- One leg of a drone's landing gear, between a skid and the frame. It splays 21° outward and rakes 7.5° along the skid.
- Datum: where the leg's axis meets the skid's; z runs up the leg.
- Skid corner: its shoulder is at z 47.4. A plug 37.5 × 17.5 mm, with round ends, goes 30 mm up inside the leg and is bonded.
- Frame fork: a slot 20.3 mm wide takes the leg's top from about z 378. One M5 bolt crosses it at z 398, 0.65 mm off the axis, and clamps it on one side of the slot. A sleeve round the bolt, 10 mm across and 17.8 mm long, is bonded inside the leg and takes the bolt's pull.
- A clasped cover has 4 mm pegs on the axis at z 248, one from each flat side.
- Load: 420 N upward at the skid, when two legs touch first in a 3 g landing.
- Outdoors, on wet ground.
- 200 a year.

The splay turns a landing into bending: 420 × sin 21° = 150 N across the leg, 375 mm below the fork, gives 56 N m. The fork's slot and the plug call for a flat oval, so I use 6061 tube of 40 × 20 mm with a 1 mm wall. Its section modulus about the weak axis is about 630 mm³, so the splay's stress at the fork is 56,000 / 630 = 89 MPa. The rake adds 420 × cos 21° × sin 7.5° = 51 N along the oval's width, or 19 N m; on a modulus of about 880 mm³ that is 22 MPa. Even if both peaks fell on one point, 111 MPa would be well within the 240 MPa at which 6061-T6 yields.

The leg is one straight piece, 365 mm long, from the shoulder to just above the bolt. With no joint at mid-length, the cover there carries no load.

The work is a saw cut at each end and two cross holes drilled in a jig: 5.5 mm for the bolt and 4.5 mm for the pegs. Anodising protects it from wet ground.

The model, in build123d:

```python
"""Front leg."""

import math
from functools import cache
from build123d import *

ARM_Z = 388
CLEAR = {3: 3.4, 4: 4.5, 5: 5.5}
SKID_D = 30
SPLAY = 21
LEG_W, LEG_T, LEG_WALL, LEG_R = 40, 20, 1, 9.5
LEGS = {"Front": (-298, 7.5, 248, 92), "Rear": (252, 0, 135, 120)}  # foot x, rake, middle and length of the clasped cover
CORNER_R = 24
CORNER_RISE = 20
LEG_SPAN = (ARM_Z - SKID_D / 2) / math.cos(math.radians(SPLAY))
LEG_TOP = 9
LEG_BOLT = -5
PRINT_PLAY = 0.25
PEG_D = 4
COAX_HOLE = 6
X, Y, Z = Vector(1, 0, 0), Vector(0, 1, 0), Vector(0, 0, 1)


def facing(point, way):
    return Location(Plane(point, z_dir=way))


def rod(place, d, depth, above=0.0):
    """A cylinder that goes down from a place."""
    return Solid.make_cylinder(d / 2, depth + above, Plane((0, 0, -depth))).moved(place)


def leg_length(end):
    return LEG_SPAN / math.cos(math.radians(LEGS[end][1]))


def corner_reach(end):
    return CORNER_R * math.tan(math.radians(45 + LEGS[end][1] / 2))


def upright(face, low=10, high=200):
    return Solid.extrude(face.moved(Pos(0, 0, low)), Z * (high - low))


def leg_section(less=0.0):
    with BuildSketch(mode=Mode.PRIVATE) as section:
        RectangleRounded(LEG_W - 2 * less, LEG_T - 2 * less, LEG_R - less)
    return section.face()


def leg_run(end):
    """From and to, up the leg from its foot."""
    return corner_reach(end) + CORNER_RISE, leg_length(end) + LEG_TOP


def leg_holes(end):
    """x, z, diameter of the holes through the flat sides."""
    rake = math.radians(LEGS[end][1])
    return [(0, LEGS[end][2], PEG_D + 2 * PRINT_PLAY), (-LEG_BOLT * math.sin(rake), leg_length(end) + LEG_BOLT * math.cos(rake), CLEAR[5])]


COAX_ENTRY = Vector(LEG_W / 2, 0, LEGS["Rear"][2] + LEGS["Rear"][3] / 2 + 10)


@cache
def make_leg(end):
    with BuildPart() as leg:  # one tube from skid to frame: the cover's halves only clasp it
        add(upright(leg_section(), *leg_run(end)))
        add(upright(leg_section(LEG_WALL), *leg_run(end)), mode=Mode.SUBTRACT)
        add([rod(facing((x, LEG_T, z), Y), d, 2 * LEG_T) for x, z, d in leg_holes(end)], mode=Mode.SUBTRACT)
        if end == "Rear":
            add(rod(facing(COAX_ENTRY, X), COAX_HOLE, 4, 1), mode=Mode.SUBTRACT)
    return leg.part


result = make_leg('Front')
```
